Six battery cells, 33.9 kg together, are clamped in a row that is held at its ends. Three pads on the case floor support the row from below.

Take the middle of a pad's seat as datum, in millimetres. Above it is the joint between two cells; the pads lie under the first, third and fifth joint. Each cell is 71.7 wide along the row and 173.9 deep, with 2.8 between neighbours. The gap from the aluminium floor to the film under the cells is 10.7 at the datum, and opens toward the rear at 0.5°. Ribs on the floor leave 88 along the row. The row slides in over the pads from the rear.

If the pads took all the weight, each would carry 111 N. It is dry in there, -15 to about 52 °C, and a failing cell must find nothing to burn. Yearly need: 90,000.

The pad has to fill a gap that isn't parallel and support cells without a hard spot. I use closed-cell silicone foam of a V0 grade, die cut from self-adhesive sheet; the adhesive holds it in place while the cells slide over.

It is 140 long, and over that length the gap grows from 10.1 at the front to 11.3 at the rear. A 12 mm pad is therefore squeezed by 1.9 at one end and 0.7 at the other, and touches everywhere. An 11 mm pad would miss the cells at the rear.

Along the row it measures 50. Centred on a joint, it reaches (50 - 2.8) / 2 = 23.6 mm under each of the two cells, so three pads support all six. Even with the whole weight on them the pressure is only 111 N / (50 x 140 mm2) = 0.016 MPa. The corners are rounded to R8.

CAD program (build123d, mm):

```python
"""Floor pad."""

from build123d import *

FLOOR_PAD_W = 50
FLOOR_PAD_L = 140
FLOOR_PAD_T = 12


def oblong(w, h, r=0):
    with BuildSketch(mode=Mode.PRIVATE) as outline:
        RectangleRounded(w, h, r) if r else Rectangle(w, h)
    return outline.sketch


w = FLOOR_PAD_W
h = FLOOR_PAD_L
t = FLOOR_PAD_T
r = 8
holes = ()
hole_d = 0
window = None

with BuildPart() as sheet:
    with BuildSketch():
        add(oblong(w, h, r))
        if holes:
            with Locations(*holes):
                Circle(hole_d / 2, mode=Mode.SUBTRACT)
        if window:
            RectangleRounded(*window, mode=Mode.SUBTRACT)
    extrude(amount=t)

result = sheet.part
```
